We need the bearing carrier for each driven wheel of a robotic mower: two a machine, 60,000 a year. It closes a socket in the chassis against hose water.

z = 0 is the socket's face, z points outward along the axle. The socket is about 52.5 mm wide and open inward, with a recess for a 52 × 2 O-ring at its mouth and four 4.2 mm screws on a 52 mm square. The wheel's shaft, 12 mm thick, has its collar at z = −19 and its retaining ring at z = 3; two 6001 bearings (28 × 8) fill the ends of that span. A 12 × 30 × 7 shaft seal goes outside them. The gearmotor hangs on a 2 mm plate at z = −34, with four 3.2 mm holes at radius 22 mm, from 45 degrees, and 3.1 mm holes at 0 and 180 degrees.

Wheel shocks of 90 N act at z = 32, motor torque peaks at 5 N m. Rotating parts begin at z = 14.

The shock at z = 32 puts 90 × 47 / 14 = 302 N on the outer bearing. Glass-filled nylon carries that in a ribbed moulding, but moulded seats need draft, so I mill the bearing and seal seats to size afterwards.

The bearings are pressed into 27.92 mm seats on either side of a 6 mm land. The seal sits at z = 5.5, and the nose ends at z = 13, 1 mm short of the turning parts.

A spigot 52.4 mm across and 34 mm long centres the unit and carries the motor plate. Two 3 mm pegs place that plate. If they took the whole 5 N m, each would see 114 N, or 16 MPa in shear. Four screws clamp the plate.

The screw posts are hollowed from outside too, to avoid thick plastic. About 2.5 mm of solid floor stays between the two holes, so no water gets through.

The outer plate is 66 mm square and 3.5 mm thick, with four gussets up to the nose.

CAD program (FreeCAD, mm):

```python
"""Drive flange. z = 0 is the face on the tub's socket. Seats for two 6001 bearings, one on each side of a land, and for a 12 x 30 x 7 shaft seal; two pegs place the motor plate."""

import math
import FreeCAD as App
import Part
from FreeCAD import Vector

DRAFT = 1
SCREW_L, SCREW_M, SCREW_S = 4.2, 3.5, 2.9  # thread-forming screws
PILOT = {SCREW_L: 3.4, SCREW_M: 2.85, SCREW_S: 2.35}  # at the mouth
CLEAR = {SCREW_L: 4.6, SCREW_M: 3.9, SCREW_S: 3.2}
SPIGOT_D = 52.4
SPIGOT_L = 34
FLANGE_SIZE = 66
FLANGE_PITCH = 52
FLANGE_PLATE = 3.5
BEARINGS_AT, SEAL_AT, SEAL_D, SEAL_W, PLATE_T, PLATE_SCREW_R, PLATE_PEG_D = (-19, -5), 5.5, 30, 7, 2, 22, 3
WHEEL_BEARING = (28, 8)
UP = Vector(0, 0, 1)


def slope(angle):
    return math.tan(math.radians(angle))


def polar(r, angle, x=0, y=0):
    return (x + r * math.cos(math.radians(angle)), y + r * math.sin(math.radians(angle)))


def turned(points, at=(0, 0)):
    """A solid of revolution about an upright axis, from its (r, z) section."""
    section = [Vector(r, 0, z) for r, z in points]
    face = Part.Face(Part.makePolygon(section + section[:1]))
    return face.revolve(Vector(0, 0, 0), UP, 360).translated(Vector(at[0], at[1], 0))


def post(at, d, root, tip, draft=DRAFT):
    """A round boss or core pin: d across at its root, narrowing toward its tip."""
    return turned([(0, root), (d / 2, root), (d / 2 - abs(tip - root) * slope(draft), tip), (0, tip)], at)


def pilot(at, screw, mouth, floor):
    """The cored hole for a thread-forming screw."""
    r = PILOT[screw] / 2
    return turned([(0, mouth), (r + 0.4, mouth), (r, mouth + math.copysign(0.4, floor - mouth)), (r - abs(floor - mouth) * slope(0.55), floor), (0, floor)], at)


def oblong(length, width, z, r=0):
    """A centred rectangular wire at height z, with corner radius r."""
    x, y = length / 2 - r, width / 2 - r
    corners = [Vector(x, y, z), Vector(-x, y, z), Vector(-x, -y, z), Vector(x, -y, z)]
    if not r:
        return Part.makePolygon(corners + corners[:1])
    arcs = [Part.makeCircle(r, c, UP, 90 * k, 90 * k + 90) for k, c in enumerate(corners)]
    edges = []
    for k, arc in enumerate(arcs):
        following = arcs[(k + 1) % 4]
        edges += [arc, Part.makeLine(arc.Vertexes[-1].Point, following.Vertexes[0].Point)]
    return Part.Wire(edges)


def drafted(length, width, root, tip, r=0, draft=DRAFT):
    """A centred block from root to tip, with draft on all its sides."""
    inset = abs(tip - root) * slope(draft)
    end = oblong(length - 2 * inset, width - 2 * inset, tip, r - inset if r else 0)
    return Part.makeLoft([oblong(length, width, root, r), end], True, True)


def rib(inner, outer, t, root, tip, draft=0.5):
    """A rib along x from inner to outer."""
    return drafted(outer - inner, t, root, tip, draft=draft).translated(Vector((inner + outer) / 2, 0, 0))


def gusset(inner, outer, foot, top):
    """A rib along x that falls from top to its foot."""
    side = [Vector(x, -5, z) for x, z in [(inner, foot), (outer, foot), (outer, foot + 1.5), (inner, top)]]
    across = Part.Face(Part.makePolygon(side + side[:1])).extrude(Vector(0, 10, 0))
    return rib(inner, outer, 2.3, foot, top, DRAFT).common(across)


FLANGE_SCREWS = [(x * FLANGE_PITCH / 2, y * FLANGE_PITCH / 2) for x in (-1, 1) for y in (-1, 1)]
PLATE_SCREWS = [polar(PLATE_SCREW_R, 45 + 90 * k) for k in range(4)]
PLATE_PEGS = [polar(PLATE_SCREW_R, a) for a in (0, 180)]
BEARING_SEAT, BEARING_LAND = WHEEL_BEARING[0] - 0.08, (BEARINGS_AT[0] + WHEEL_BEARING[1], BEARINGS_AT[1])

r, nose, seat, foot, (low, high), seal = SPIGOT_D / 2, SEAL_AT + SEAL_W + 0.5, BEARING_SEAT / 2, BEARINGS_AT[0], BEARING_LAND, SEAL_D / 2
mouth = high + WHEEL_BEARING[1]

flange = drafted(FLANGE_SIZE, FLANGE_SIZE, 0, FLANGE_PLATE, 7, 0.6)
solids = [
    turned([(r - 2.9, 1), (r, 1), (r, 0), (r - 0.35, -SPIGOT_L + 0.6), (r - 0.8, -SPIGOT_L), (r - 2.45, -SPIGOT_L)]),
    turned([(0, foot), (16.6, foot), (16.9, 1), (seal + 3, 1), (seal + 2.8, nose), (0, nose)]),
]
solids += [post(at, 7.2, 1, -SPIGOT_L, 0.55) for at in PLATE_SCREWS]
solids += [post(at, 5.6, 1, -SPIGOT_L, 0.55) for at in PLATE_PEGS]
solids += [post(at, PLATE_PEG_D, -SPIGOT_L, -SPIGOT_L - PLATE_T, 2) for at in PLATE_PEGS]
for k in range(4):
    solids.append(gusset(seal + 1, 31, FLANGE_PLATE - 1, nose - 3).rotated(Vector(0, 0, 0), UP, 90 * k))
    solids.append(rib(16, 20, 2.4, 1, foot + 1).rotated(Vector(0, 0, 0), UP, 45 + 90 * k))
flange = flange.multiFuse(solids).removeSplitter()

holes = [turned([(0, foot), (seat + 0.5, foot), (seat, foot + 0.5), (seat, low), (11.7, low), (11.5, (low + high) / 2), (11.7, high), (seat, high), (seat, mouth), (seat + 0.3, SEAL_AT), (seal, SEAL_AT), (seal, nose - 0.5), (seal + 0.3, nose), (0, nose)])]
for at in PLATE_SCREWS:
    holes += [pilot(at, SCREW_S, -SPIGOT_L, 14 - SPIGOT_L), post(at, 3.8, FLANGE_PLATE, 16.5 - SPIGOT_L, 0.6)]
holes += [post(at, CLEAR[SCREW_L], 0, FLANGE_PLATE, 0) for at in FLANGE_SCREWS]

result = flange.cut(holes).removeSplitter()
Part.show(result)
```
